When a mower's battery pack is lowered into its well, each pole has to connect by itself. You design the spring on the mower's side. The datum is the axis of its fixing screw, at the top of a plastic post 7.6 mm across.

- The pack's contact is a flat stud head, 12 mm across. It comes straight down and stops with its face 10 mm above the post, 33 mm from the screw.
- The screw is 4.2 mm with an 8 mm head. A 2.8 mm peg stands 9 mm from it, on the side away from the stud.
- The lead arrives from beyond the peg and ends in a receptacle for a 6.3 x 0.8 mm flat tab.
- Current is up to 30 A, in damp air.
- Width is free up to 14 mm, centred on the screw: the wall of the pack's well runs alongside, 7.4 mm from the screw's axis.

Two per mower, so 20,000 a year.

Spring, conductor and plug tab can be one strip, so I stamp it from 0.8 mm phosphor bronze, 10 mm wide, and tin it. 30 A through the narrowest section, 4.4 mm² beside the screw, is under 7 A/mm².

The base lies flat on the post. A 4.5 mm hole takes the screw and a 3 mm hole the peg, which stops it turning. Its end narrows to the 6.3 mm tab, which at this thickness needs no folding.

The leaf rises at 20 degrees to a rounded crest 33 mm from the screw, then turns down, so the stud meets a smooth curve. It is drawn as pressed, with the crest at 10 mm. Free, it stands 4 degrees steeper, 1.7 mm higher at the crest. Over the 29 mm from the post's edge that gives about 9.5 N of contact force and about 260 MPa at the root, which hard bronze bears.

The model, in FreeCAD:

```python
"""Contact spring. A leaf whose crest presses on the pack's stud."""

import math
import FreeCAD as App
import Part
from FreeCAD import Vector

CONTACT_Z = 101
BAY_Z = 113


def bore(at, d, z0, z1):
    return Part.makeCylinder(d / 2, z1 - z0, Vector(at[0], at[1], z0))


def heading(angle):
    return Vector(math.cos(math.radians(angle)), 0, math.sin(math.radians(angle)))


STUD_HEAD = (12, 2)
LEAF_T, LEAF_W, LEAF_R, LEAF_BASE, LEAF_RISE, LEAF_TIP = 0.8, 10, 2, (-14, 7), 20, 5
LEAF_TAB = (6.3, 9)
LEAF_HOLES = [(0, 4.5), (-9, 3)]  # screw and peg
LEAF_TOP = BAY_Z - STUD_HEAD[1] - CONTACT_Z
LEAF_ARM = (LEAF_TOP - (2 * LEAF_R + LEAF_T) * (1 - math.cos(math.radians(LEAF_RISE))) - LEAF_T) / math.sin(math.radians(LEAF_RISE))

mid = LEAF_R + LEAF_T / 2
lower, upper = [], []
at, way = Vector(LEAF_BASE[0], -LEAF_W / 2, LEAF_T / 2), 0
for length, turn in ((LEAF_BASE[1] - LEAF_BASE[0], LEAF_RISE), (LEAF_ARM, -2 * LEAF_RISE), (LEAF_TIP, 0)):
    end = at + heading(way) * length
    for side, offset in ((lower, -LEAF_T / 2), (upper, LEAF_T / 2)):
        shift = heading(way + 90) * offset
        side.append(Part.LineSegment(at + shift, end + shift).toShape())
    at = end
    if turn:
        radius = math.copysign(mid, turn)
        centre = at + heading(way + 90) * radius
        for side, offset in ((lower, -LEAF_T / 2), (upper, LEAF_T / 2)):
            points = [centre - heading(a + 90) * (radius - offset) for a in (way, way + turn / 2, way + turn)]
            side.append(Part.Arc(*points).toShape())
        way += turn
        at = centre - heading(way + 90) * radius

root = Part.makeLine(upper[0].Vertexes[0].Point, lower[0].Vertexes[0].Point)
tip = Part.makeLine(lower[-1].Vertexes[-1].Point, upper[-1].Vertexes[-1].Point)
profile = Part.Wire(lower + [tip] + upper[::-1] + [root])
leaf = Part.Face(profile).extrude(Vector(0, LEAF_W, 0))

tab = Part.makeBox(LEAF_TAB[1], LEAF_TAB[0], LEAF_T, Vector(LEAF_BASE[0] - LEAF_TAB[1], -LEAF_TAB[0] / 2, 0))
leaf = leaf.fuse(tab).removeSplitter()
leaf = leaf.cut([bore((x, 0), d, -1, 2) for x, d in LEAF_HOLES])

result = leaf
Part.show(result)
```
